This part is the body between a motor's two end caps. It holds the stator stack and keeps both caps in line with it; the rotor's air gap is only 0.1 mm. Measure from its front end.

The caps' shoulders stand 72 mm apart and are 86 mm across, which is also the limit outside. The front cap's spigot is 82.44 mm in diameter, the rear one's 83.24, and each enters 3 mm. The stack is 83.07 mm in diameter and 56 long. Its front face must stop at 7 mm, and it reacts 5.09 N m.

The stack's yoke thins to 3.7 mm at eight places where the flux wants 4.75, so more magnetic section is welcome there. Protective earth has to pass from cap to cap and into the stack. Use is indoors, with dust and some spray. We build 20,000 a year.

The yoke lacks about 1 mm of iron, so the shell is steel: S355 tube, turned, with a 1.25 mm wall round the stack. Aluminium would add no flux path.

The bore is 83 mm, which makes the stack 0.07 tight. At nominal sizes hoop stress is at most 0.07 / 83 x 210,000 = 177 MPa, half of yield. In front the bore narrows to 82.4, and the 0.3 mm step at 7 mm stops the stack.

The stack must enter from the rear, so the last 5 mm are opened to 83.2, followed by a 1 mm taper. It passes there without scoring the seat. Both spigots find their ends 0.04 mm tight, with 0.3 mm lead-ins.

The outside is 85.5 mm and painted black. The stack's seat stays bare, so that the stack makes earth contact. After painting, the stack is pressed in, and only then are its own bore, the spigots' seats and the end faces finished bright in one holding. This trues them to each other for the air gap, removes what the tight stack has swelled the seats, and lets the caps make earth contact.

CAD program (FreeCAD, mm):

```python
"""Shell; z = 0 is its front end, and z points to the rear."""

import FreeCAD as App
import Part
from FreeCAD import Vector

SHELL_FRONT, SHELL_REAR = 9, 81  # its ends, counted like STACK_FRONT from the motor's mounting face, 9 in front of the shell
SHELL_D = 85.5
SHELL_LENGTH = SHELL_REAR - SHELL_FRONT
SHELL_BORE, SHELL_LAND = 83, 82.4  # the stator stops on the step between them
SHELL_MOUTH, MOUTH_LENGTH, MOUTH_TAPER = 83.2, 5, 1  # lets the stator pass without scoring
LEAD_IN = 0.3
STACK_FRONT = 16


def section(corners):
    """A closed outline of (radius, z) for a revolve."""
    points = [Vector(r, 0, z) for r, z in corners]
    return Part.Face(Part.makePolygon(points + points[:1]))


step, land, bore, mouth = STACK_FRONT - SHELL_FRONT, SHELL_LAND / 2, SHELL_BORE / 2, SHELL_MOUTH / 2
shell = section([
    (SHELL_D / 2, 0), (SHELL_D / 2, SHELL_LENGTH), (mouth + LEAD_IN, SHELL_LENGTH), (mouth, SHELL_LENGTH - LEAD_IN),
    (mouth, SHELL_LENGTH - MOUTH_LENGTH), (bore, SHELL_LENGTH - MOUTH_LENGTH - MOUTH_TAPER),
    (bore, step), (land, step), (land, LEAD_IN), (land + LEAD_IN, 0),
]).revolve(Vector(0, 0, 0), Vector(0, 0, 1), 360)

result = shell
Part.show(result)
```
